Behind a finned motor in dusty, hosed-down plants, a cowl must keep fingers off the fan, let air in from the rear and send it forward along the fins. With the frame's rear face as datum, it fits over four pads at 45, 135, 225 and 315 degrees, which lie on a 79.77 mm radius, reach back 17 mm and have radial M4 threads at 12 mm; the air leaves between them, over a shield of 69.5 mm radius whose four lugs, at 0, 90, 180 and 270 degrees, reach 79.4 mm. The fan is 134 mm across and turns at 1,400 rpm between 31 and 55 mm, the shaft ends at 59 mm, and the cowl may be up to 190 mm wide and reach back 140 mm; we need 6,000 a year.

At 6,000 a year a press tool suits this round, open shell. It is drawn from 1.2 mm DC01, then pierced and zinc plated against the hose water. The blank is about 255 mm across for a 162 mm cowl, a ratio of 1.6, which one draw can manage.

The inside radius is 79.8 mm, so the cowl slides over the pads with 0.03 mm to spare and is centred by them. A drawn shell varies by some tenths, so this must be the least gap: the inside diameter at the rim is to be 159.6 to 160.0 mm after plating, and the screws pull the sheet onto the pads. Four 4.5 mm holes take the screws. Ahead of the fan a gap of about 10 mm over the shield stays open for the air between the pads and lugs.

The shell is 76 mm long, which leaves 15.8 mm between shaft end and grille. A 45 degree cone with 10 mm outer radii leads from the side to the end and eases the draw.

The grille has 88 square holes of 7.5 mm, too small for a finger, with 2.5 mm webs. They open about 49 cm² and all lie on the flat of the end, where a punch meets the sheet squarely.

CAD program (CadQuery, mm):

```python
"""Fan cowl."""

from math import radians, tan
import cadquery as cq

DIAGONALS = (45, 135, 225, 315)
CLEAR = {3: 3.4, 4: 4.5, 5: 5.5, 6: 6.6, 8: 8.4, 10: 11}
COWL_R, COWL_T, COWL_L, COWL_END_R, COWL_SCREW = 81, 1.2, 76, 60, 12
MESH, MESH_PITCH = 7.5, 10
GRILLE = [(i * MESH_PITCH, j * MESH_PITCH) for i in range(-5, 6) for j in range(-5, 6) if 0 < i * i + j * j < 27]


def cowl_form(inset):
    """The cowl's outside as a solid, or with the sheet's thickness its inside."""
    slope = inset * tan(radians(22.5))
    return (
        cq.Workplane("XZ")
        .polyline([
            (0, 0),
            (COWL_R - inset, 0),
            (COWL_R - inset, COWL_L - COWL_R + COWL_END_R - slope),
            (COWL_END_R - slope, COWL_L - inset),
            (0, COWL_L - inset),
        ])
        .close()
        .revolve(360, (0, 0, 0), (0, 1, 0))
        .faces("%CONE")
        .edges("%CIRCLE")
        .fillet(10 - inset)
    )


grille = (
    cq.Workplane("XY", origin=(0, 0, COWL_L - 2))
    .pushPoints(GRILLE)
    .rect(MESH, MESH)
    .extrude(2)
    .edges("|Z")
    .fillet(1)
)

screw_hole = (
    cq.Workplane("YZ", origin=(COWL_R - 3, 0, COWL_SCREW))
    .circle(CLEAR[4] / 2)
    .extrude(4)
)

cowl = cowl_form(0).cut(cowl_form(COWL_T)).cut(grille)
for angle in DIAGONALS:
    cowl = cowl.cut(screw_hole.rotate((0, 0, 0), (0, 0, 1), angle))

result = cowl
```
